This part joins a C-mount camera to the rear port of a microscope and holds the lens that throws the picture on the sensor. Measured inwards from the face the camera seats on, the port is a 28 mm bore 19 mm deep, followed by a 21 mm hole; an M4 set screw presses in from the side at 4.5 mm. The camera has a female 1 in x 32 thread, takes at most 4 mm of male thread, weighs up to 300 g, and its sensor lies 17.526 mm outside the seat. The lens is 12.5 mm across, 5 mm thick, f 25 mm, and must copy at full size an image 100 mm ahead of the sensor. A light tube, 18 mm inside and 20 mm outside, ends 30 mm inwards and is carried by this part; 1,000 are needed a year.

Full-size copying puts the lens two focal lengths, 50 mm, from the sensor. That places its middle 50 - 17.5 = 32.5 mm inside the camera seat, so the part needs a long nose. I turn it from 6061 bar, working from both ends, and anodise it black against stray light.

The 27.95 mm barrel fills the port for its full 19 mm. A 3 N camera acting 40 mm out then loads the bore with only about 9 N at its mouth and 6 N at its inner end. The set screw bears on solid wall, 5 mm thick.

The nose is 17.95 mm across and enters the light tube by 6 mm, where it is cemented. Its end is bored 12.6 mm for the lens, against a shoulder with an 11 mm opening. Towards the camera the bore widens to 18 mm. A 24 mm relief, 1.2 mm long, lets the camera screw right down to its seat.

CAD program (CadQuery, mm):

```python
"""Camera adapter. z runs outwards to the camera, from the barrel's inner end; the camera seats at z = 19."""

import cadquery as cq

RUN = 0.05
PORT_L = 19
PORT_BORE = 28
LIGHT_TUBE = 20


def rounds(*steps):
    """Cylinders (d, z0, z1) on the z axis."""
    body = cq.Workplane("XY")
    for d, z0, z1 in steps:
        body = body.union(cq.Workplane("XY", origin=(0, 0, z0)).circle(d / 2).extrude(z1 - z0))
    return body


adapter = rounds(
    (LIGHT_TUBE - 2 - RUN, -17, 0),
    (PORT_BORE - RUN, 0, PORT_L),
    (24, PORT_L, PORT_L + 1.2),
    (25.4, PORT_L + 1.2, PORT_L + 4),  # C-mount, 1 in x 32
)
adapter = adapter.cut(rounds((12.6, -17, -11), (11, -11, 2), (18, 2, PORT_L + 4)))

result = adapter
```
